Design the wall of a medicine box that faces the patient. It closes a side 340 mm high, between two walls whose inner faces are 337 apart, and is glued to a frame of 6 mm battens. The lowest batten's top is 7.5 up.

Positions are from the middle of the bottom edge, seen from outside:
- display, 150 x 27, flush with the outside: centre 45 left, 267 up
- two lamps with 12 mm threads: 70 and 111 right, 267 up
- push button with a 22 mm thread: 78 right, 187 up
- sachet tray, 164.6 wide: centre 57.5 left, underside 8 up. Its glue flanges, inside the wall, reach 44 up
- pill outlet: centre 112 right, sill 11 up. A flap inside shuts on the wall with ribs 84.6 apart; its pivot is 65.5 up.

A carrier bonded behind the controls takes finger pushes and the electronics. The box flies, so grams count, and it meets light rain. We need 20 a year.

This wall only has to close the side and place the openings, since the carrier takes the pushes. I laser-cut it from 1.5 mm birch ply and paint it, leaving the glued faces bare. It weighs about 100 g; aluminium 1 mm thick would weigh about 270 g.

The sheet is 337 x 340. The display's cutout is 150.6 x 27.6, which leaves 0.3 all round. Left open, that gap would let rain running down the wall creep through to the electronics. So once the wall is painted and the display is screwed in, I mask the display's face, press neutral-cure silicone into the gap all round from outside and wipe it flush. It cures before the box flies, and gives off no acid that would corrode the electronics. To change the display, the seal is cut with a thin blade and made anew. The lamp holes are 12.2 and the button's 22.3.

The sachet slot is 165 wide and runs from 7.7 to 44 up. Its lower edge lies just above the batten, so the thin strip below it is backed along its whole length. The pill opening is 84 wide, so the flap's ribs, 84.6 apart, land on ply at both sides. It runs from 11 to 62 up and ends below the flap's pivot. Between the two openings stands a pier of 45 mm.

CAD program (OpenSCAD, mm):

```openscad
// Control panel.

$fn = 96;

PLAY = 0.3;
BOX_D = 340;
BOX_H = 340;
SKIN = 1.5;
IN_Y = BOX_D / 2 - SKIN;
SLOT_Y = -57.5;
SLOT_W = 165;
SLOT_Z = [7.7, 44];
HATCH_Y = 112;
HATCH_W = 84;
HATCH_Z = [11, 62];
DISPLAY = [150, 27];
DISPLAY_Y = -45;
DISPLAY_Z = 267;
INDICATOR_Y = [70, 111];
INDICATOR_HOLE = 12;  // standard 12 mm panel hole
BUTTON_Y = 78;
BUTTON_Z = 187;
BUTTON_HOLE = 22;

// A rectangle centred on x = middle, between two values on y.
module cutout(middle, width, ys) {
    translate([middle - width / 2, ys[0]])
        square([width, ys[1] - ys[0]]);
}

module drilled(points, d) {
    for (p = points)
        translate(p)
            circle(d = d);
}

linear_extrude(SKIN)
    difference() {
        translate([-IN_Y, 0])
            square([2 * IN_Y, BOX_H]);
        cutout(SLOT_Y, SLOT_W, SLOT_Z);
        cutout(HATCH_Y, HATCH_W, HATCH_Z);
        // silicone fills the gap round the display
        translate([DISPLAY_Y, DISPLAY_Z])
            square([DISPLAY[0] + 2 * PLAY, DISPLAY[1] + 2 * PLAY], center = true);
        drilled([for (y = INDICATOR_Y) [y, DISPLAY_Z]], INDICATOR_HOLE + 0.2);
        drilled([[BUTTON_Y, BUTTON_Z]], BUTTON_HOLE + 0.3);
    }
```
